A lift-out basket catches the dirt in a pool robot. This is its four-sided body, between a rim on top and a hinged floor.

Datum: on the upright middle axis of the opening that the basket passes, 0.1 above the closed floor's upper face; x right, y forward, z up, in mm.

- Rim: rests at z = 147.5, held by 2.9 × 9.5 screws at (±91.5, ±63.5).
- The basket passes an opening of 197 × 141, with a notch for the snap, 33 wide and 3 deep, in the middle of its front edge.
- Floor: hinged on two 3 mm pins along x, at y = -65, z = -4.5, from x = ±59 to ±75. They are fixed in this part; the floor's lugs begin at x = ±70.3.
- The floor's snap, 20 wide, hooks on at the front at z = 13.7, with its tip at y = 69.
- Filter panels, 2.9 thick at the edge and 142 high, stand inside: 146 wide front and rear, where a pleated tray makes them 8 deep, and 90 at the sides. Each comes out when raised 2.8 and its foot swung in.
- Open area behind them: about 140 × 123 and 84 × 123.
- Loads: 15 N of wet leaves; 4 kPa outward.
- Chlorinated water. 60,000 a year.

The body is a tube, open at top and bottom, moulded in PP, which stands chlorine. Walls are 2.2 mm and narrow downward by 0.6° for the core. Four slides form the windows, and those at the ends also pierce the hinge knuckles.

Each wall has four panes with 7 mm bars between them, which back the panels against the outward pressure. Inside the foot runs a ledge with a lip 2.5 mm high. It holds the panels' feet, yet a lift of 2.8 mm clears it. Small guides beside the panels' feet keep them from sliding sideways.

The wall's corners are cut off by 21 mm, while the top flange keeps the full 196 × 140 mm. The rim's screw bosses hang under the flange there, outside the dirt.

Knuckles 10 mm wide hold the hinge pins by a press fit in 2.95 mm holes. At the front a wedge-shaped catch gives the snap about 1.7 mm of hold, and its sloping underside lets the snap ride over it.

The model, in CadQuery:

```python
"""Basket frame. The origin lies 47 ahead of the brief's datum and 32.5 below it; the axes point the same way."""

import math
import cadquery as cq

SMALL_PILOT = 2.3
SMALL_BOSS = 6.5
PIN_IN_BASKET = 2.95
DRAFT = 1
BASKET_X, BASKET_Y, BASKET_Z, BASKET_TOP, BASKET_WALL = 98, (-117, 23), 32.5, 180, 2.2
CHAMFER = 21  # of the frame's corners, under the rim's screws
BASKET_MID = sum(BASKET_Y) / 2
RIM_SCREWS = [(s * (BASKET_X - 6.5), y) for s in (-1, 1) for y in (BASKET_Y[0] + 6.5, BASKET_Y[1] - 6.5)]
WINDOW_Z, MULLION, WINDOW_LONG, WINDOW_SHORT = (47, 170), 7, 140, 84
FILTER_LIFT = 2.8
LEDGE, TAB_R = 10.5, 6
FLOOR_HINGE = (BASKET_Y[0] + 5, BASKET_Z - 4.5)
FLOOR_LUG = (60, 70)


def tan(degrees):
    return math.tan(math.radians(degrees))


def rod(at, d, start, end, draft):
    """Round bosses or holes that point down, d across at start."""
    length = start - end
    cone = cq.Solid.makeCone(d / 2, d / 2 - length * tan(draft), length, cq.Vector(0, 0, start), cq.Vector(0, 0, -1))
    return cq.Workplane("XY").pushPoints(at).eachpoint(lambda place: cone.moved(place))


def basket_plan(inset=0.0):
    """The frame's outline about its middle, drawn in by inset."""
    x, y = BASKET_X - inset, (BASKET_Y[1] - BASKET_Y[0]) / 2 - inset
    corner = CHAMFER - inset * (2 - math.sqrt(2))
    half = [(x - corner, -y), (x, corner - y), (x, y - corner), (x - corner, y)]
    points = half + [(-u, -v) for u, v in half]
    return cq.Sketch().polygon(points + points[:1]).vertices().fillet(max(5 - inset, 0.3))


def straight(start, end, inset):
    return cq.Workplane("XY", origin=(0, BASKET_MID, start)).placeSketch(basket_plan(inset)).extrude(end - start)


def flared(start, end, inset, draft):
    """The frame's outline from start up to end; it widens on the way by the draft."""
    top = basket_plan(inset - (end - start) * tan(draft)).moved(cq.Location((0, 0, end - start)))
    return cq.Workplane("XY", origin=(0, BASKET_MID, start)).placeSketch(basket_plan(inset), top).loft(ruled=True)


def basket_form(inset=0.0, past=0.0):
    bottom = BASKET_Z - past
    return flared(bottom, BASKET_TOP + past, inset + (BASKET_TOP - bottom) * tan(0.6), 0.6)


def basket_sides():
    """For each wall: a plane on its inner face, with x along it, y up it and z into the basket, and the width of its windows."""
    middle, lean = sum(WINDOW_Z) / 2, math.radians(0.6)
    draw = BASKET_WALL + (BASKET_TOP - middle) * math.tan(lean)
    places = [((0, BASKET_Y[0] + draw), (0, 1), WINDOW_LONG), ((0, BASKET_Y[1] - draw), (0, -1), WINDOW_LONG),
              ((draw - BASKET_X, BASKET_MID), (1, 0), WINDOW_SHORT), ((BASKET_X - draw, BASKET_MID), (-1, 0), WINDOW_SHORT)]
    return [(cq.Plane((*at, middle), (-v, u, 0), (u * math.cos(lean), v * math.cos(lean), math.sin(lean))), wide) for at, (u, v), wide in places]


def windows(wide):
    """Through a wall of the basket. In the short walls, round tabs stand into the upper two."""
    tall = WINDOW_Z[1] - WINDOW_Z[0]
    holes = (
        cq.Workplane("XY", origin=(0, 0, -BASKET_WALL - 1))
        .rarray((wide + MULLION) / 2, (tall + MULLION) / 2, 2, 2)
        .rect((wide - MULLION) / 2, (tall - MULLION) / 2)
        .extrude(BASKET_WALL + 1.1)
        .edges("|Z")
        .fillet(2)
    )
    if wide == WINDOW_SHORT:
        top = tall / 2
        for x, y, r in (((wide + MULLION) / 4, top, TAB_R), (wide / 2 + 15, top - 17, 18.5)):
            holes = holes.cut(cq.Workplane("XY", origin=(0, 0, -5)).pushPoints([(-x, y), (x, y)]).circle(r).extrude(6))
    return holes


front = BASKET_Y[1]
rim = (
    cq.Workplane("XY", origin=(0, BASKET_MID, BASKET_TOP - BASKET_WALL))
    .rect(2 * BASKET_X, BASKET_Y[1] - BASKET_Y[0])
    .extrude(BASKET_WALL)
    .edges("|Z")
    .fillet(10)
)
frame = basket_form().union(rim).cut(basket_form(BASKET_WALL, 1))

# a ledge with a lip takes the feet of the filter panels, and covers the notches of the floor
ledge = straight(BASKET_Z, BASKET_Z + 2.5, 2.6).cut(flared(BASKET_Z - 1, BASKET_Z + 3, LEDGE, DRAFT))
lip = straight(BASKET_Z + 2, BASKET_Z + 2.2 + FILTER_LIFT, 7).cut(flared(BASKET_Z - 1, BASKET_Z + 9, 8.9, DRAFT))
frame = frame.union(ledge).union(lip)

filter_foot = BASKET_Z + 2.6 - sum(WINDOW_Z) / 2
for plane, wide in basket_sides():
    stops = (
        cq.Workplane("XY", origin=(0, filter_foot + 0.9, -1))
        .pushPoints([(-wide / 2 - 4.1, 0), (wide / 2 + 4.1, 0)])
        .rect(1.8, 3.8)
        .extrude(5)
    )
    frame = frame.union(cq.Workplane(obj=stops.val().moved(plane.location)))
    frame = frame.cut(cq.Workplane(obj=windows(wide).val().moved(plane.location)))

frame = frame.union(rod(RIM_SCREWS, SMALL_BOSS, BASKET_TOP - 1, BASKET_TOP - 11, 0.5))
# the cored holes for screws that form their own thread
frame = frame.cut(rod(RIM_SCREWS, SMALL_PILOT + 0.1, BASKET_TOP + 1, BASKET_TOP - 9.5, 0.6))

y, z = FLOOR_HINGE
floor_knuckle = (
    cq.Workplane("YZ", origin=(FLOOR_LUG[0], 0, 0))
    .polyline([(y - 3.3, BASKET_Z + 1), (y - 3.2, z - 3.2), (y + 3.2, z - 3.2), (y + 3.3, BASKET_Z + 1)])
    .close()
    .extrude(FLOOR_LUG[1] - FLOOR_LUG[0])
    .edges("|X")
    .edges("<Z")
    .fillet(3.1)
)
frame = frame.union(floor_knuckle).union(floor_knuckle.mirror("YZ"))
frame = frame.cut(cq.Workplane("YZ").center(y, z).circle(PIN_IN_BASKET / 2).extrude(100, both=True))

# catch of the floor
catch = (
    cq.Workplane("YZ")
    .polyline([(front - 2.5, BASKET_Z + 7.5), (front + 0.7, BASKET_Z + 12.3), (front + 0.7, BASKET_Z + 13.5), (front - 2.5, BASKET_Z + 13.5)])
    .close()
    .extrude(14, both=True)
)
result = frame.union(catch)
```
